- Job: one outer side of a flat pneumatic clamp's body, which bolts to the customer's fixture.
- Datum: pivot at x = y = 0, x toward the cylinder, inner face z = 0, mounting face z = 8 mm.
- It covers a body with a neck from y = -6 to 80, ending at x = 135.9, and a head from x = -60 to 29, y = -40 to 80.
- Pressed-in bearing housing, 37.025 mm across, at the pivot, up to z = 7.
- Countersunk M6 screws at (79, 8), (125, 8), (125, 64), (16, -27), (-39, -27), (-28, 66), (6, 66).
- A 6 mm pin at (113, 72), standing 4.2 mm high.
- Fixture: M10 threads for 8.8 bolts at (56, 64) and (102, 8); 10 H7 at (56, 8) and (102, 64).
- An arm swings over the head at z = 8 without touching.
- A rubber gasket seals across the edge y = 80, beyond x = 54.
- Load: 10 kN sideways on one locating hole. Weld spatter. 1,000 a year.

The M10 threads have only 8 mm of depth, so the plate is toughened 42CrMo4, which an 8.8 bolt does not strip. The locating hole then bears 10,000 / (10 x 7.5) = 133 MPa. The outline is laser-cut, which needs no die at this number, with 0.5 mm left on the end and on the far edge beyond x = 52. Both are then milled to size: the ridges of a laser cut would run across under the gasket and leak, and the end keeps a gap of only 0.1 mm to the cylinder. Bores, threads and countersinks are machined, and the plate is blackened.

Over the head, up to x = 44, the face is milled down by 1 mm so that the arm clears it. A rim 2.5 mm wide keeps its full height along the far edge. The countersinks open to 15 mm, which sinks the screw heads below the face. The pin's hole is blind, so the mounting face stays whole there.

The inner rim has a 0.4 mm chamfer, except where the gasket crosses: a groove at that seam would leak. There is also a plain 8.5 mm hole at (79, 64).

The model, in build123d:

```python
"""Upper outer plate."""

import math
from build123d import *

EDGE = 0.4  # broken edges
LEAD = 0.5  # lead-in of bores, spigots and shaft ends
OUTER_T = 8
BODY_END, NECK_NEAR, NECK_FAR = 136, -6, 80
END_FIT = 0.1  # gap between the plate's milled end and the cylinder; the body breathes here as the piston rod moves
NOSE, HEAD_NEAR, HEAD_BACK = -60, -40, 29
PAD_X, RELIEF, RIM, RELIEF_R = 44, 1, 2.5, 6.5  # the head is relieved under the arm's swing
SCALLOP_Y, SCALLOP_END, SCALLOP_R = NECK_NEAR + 1.5, 55, 20  # the neck is hollowed where it leaves the head
HEAD = [(-25, NECK_FAR, 30), (NOSE, 58, 6), (NOSE, -14, 30), (-51, HEAD_NEAR, 11), (HEAD_BACK, HEAD_NEAR, 6), (HEAD_BACK, SCALLOP_Y, 6),
        (PAD_X, SCALLOP_Y, SCALLOP_R), (SCALLOP_END, NECK_NEAR, SCALLOP_R)]  # x, y, radius
LOCATOR = (113, 72)
LOCATOR_D = 6
LOCATOR_DEEP = 4.2
LOCATOR_DRILL, LOCATOR_DRILLED = LOCATOR_D - 0.2, LOCATOR_DEEP + 0.7
MOUNT_X, MOUNT_PITCH, ROW_NEAR, ROW_FAR = 56, 23, 8, 64
COLUMNS = [MOUNT_X + k * MOUNT_PITCH for k in range(4)]
MOUNT_D = 10
MOUNT_TAPPED = [(COLUMNS[0], ROW_FAR), (COLUMNS[2], ROW_NEAR)]
MOUNT_REAMED = [(COLUMNS[0], ROW_NEAR), (COLUMNS[2], ROW_FAR)]
MOUNTS = MOUNT_TAPPED + MOUNT_REAMED
SPARE, SPARE_D = (COLUMNS[1], ROW_FAR), 8.5  # no screw here: an opening inside the body leaves it nothing to hold in; the next plate closes the hole
PAD_DOWELS = [(COLUMNS[1], ROW_NEAR), (COLUMNS[3], ROW_NEAR), (COLUMNS[3], ROW_FAR)]
HEAD_DOWELS = [(16, -27), (-39, -27), (-28, 66), (6, 66)]  # the second lies under the arm
STACK_CLEAR = 6.6
SINK_D = 15
SEAT_D = 37
GASKET_FROM = 52


def outline(corners):
    """A polygon through (x, y, radius) corners."""
    with BuildSketch() as sketch:
        Polygon(*[corner[:2] for corner in corners], align=None)
        for x, y, radius in corners:
            if radius:
                fillet(sketch.vertices().sort_by_distance((x, y, 0))[0], radius)
    return sketch.sketch


def turned(profile):
    """A solid of revolution about z through (radius, z) points; a third number rounds that corner."""
    section = outline([(*corner, 0)[:3] for corner in profile])
    with BuildPart() as part:
        with BuildSketch(Plane.XZ):
            add(section)
        revolve(axis=Axis.Z)
    return part.part


def through(d, depth, lead=LEAD, lead_out=LEAD):
    """A through hole from z = 0 downward, with chamfered mouths."""
    r = d / 2
    top = [(r + lead, 0), (r, -lead)] if lead else [(r, 0)]
    bottom = [(r, lead_out - depth), (r + lead_out, -depth)] if lead_out else [(r, -depth)]
    return turned([(0, 0), *top, *bottom, (0, -depth)])


def blind(d, drill, deep, drilled, lead=EDGE):
    """A tapped or reamed hole from z = 0 downward, which ends in the drill's point."""
    point = drill / 2 / math.tan(math.radians(70))
    top = [(d / 2 + lead, 0), (d / 2, -lead)] if lead else [(d / 2, 0)]
    return turned([(0, 0), *top, (d / 2, -deep), (drill / 2, -deep), (drill / 2, -drilled), (0, -drilled - point)])


def rim_edges(part, end):
    """The outer edges of a part's lowest (0) or highest (-1) face."""
    return part.faces().sort_by(Axis.Z)[end].outer_wire().edges()


PLATE_END = BODY_END - END_FIT


def stack_plate(shape, thick, *seams):
    """A plate whose lower (0) or upper (-1) rim is chamfered, but for the stretch that the switch's gasket crosses."""
    with BuildPart() as plate:
        extrude(shape, thick)
        chamfer([edge for end in seams for edge in rim_edges(plate, end)], EDGE)
        with BuildSketch():
            with Locations((GASKET_FROM, NECK_FAR)):
                Rectangle(BODY_END, 2 * EDGE, align=(Align.MIN, Align.MAX))
            add(shape, mode=Mode.INTERSECT)
        extrude(amount=thick)
    return plate.part


def outer_outline(stock=0.0):
    return outline([(PLATE_END + stock, NECK_NEAR, 0), (PLATE_END + stock, NECK_FAR, 0), *HEAD])


def relief_outline():
    past = 200
    return outline([(PAD_X, HEAD_NEAR - past, 0), (PAD_X, NECK_FAR - RIM, RELIEF_R), (NOSE - past, NECK_FAR - RIM, 0), (NOSE - past, HEAD_NEAR - past, 0)])


with BuildPart() as plate:
    add(stack_plate(outer_outline(), OUTER_T, 0))
    with BuildSketch(Plane.XY.offset(OUTER_T)):
        add(relief_outline())
    extrude(amount=-RELIEF, mode=Mode.SUBTRACT)
    sink = (SINK_D - STACK_CLEAR) / 2
    with Locations((0, 0, OUTER_T - RELIEF)):
        add(through(SEAT_D, OUTER_T - RELIEF, EDGE), mode=Mode.SUBTRACT)
        with Locations(*HEAD_DOWELS):
            add(through(STACK_CLEAR, OUTER_T - RELIEF, sink, 0), mode=Mode.SUBTRACT)
    with Locations((0, 0, OUTER_T)):
        with Locations(*PAD_DOWELS):
            add(through(STACK_CLEAR, OUTER_T, sink, 0), mode=Mode.SUBTRACT)
        with Locations(*MOUNTS):
            add(through(MOUNT_D, OUTER_T, LEAD, 0), mode=Mode.SUBTRACT)
        with Locations(SPARE):
            add(through(SPARE_D, OUTER_T, 0, 0), mode=Mode.SUBTRACT)
    with Locations(Location((*LOCATOR, 0), (180, 0, 0))):
        add(blind(LOCATOR_D, LOCATOR_DRILL, LOCATOR_DEEP, LOCATOR_DRILLED), mode=Mode.SUBTRACT)

result = plate.part
```
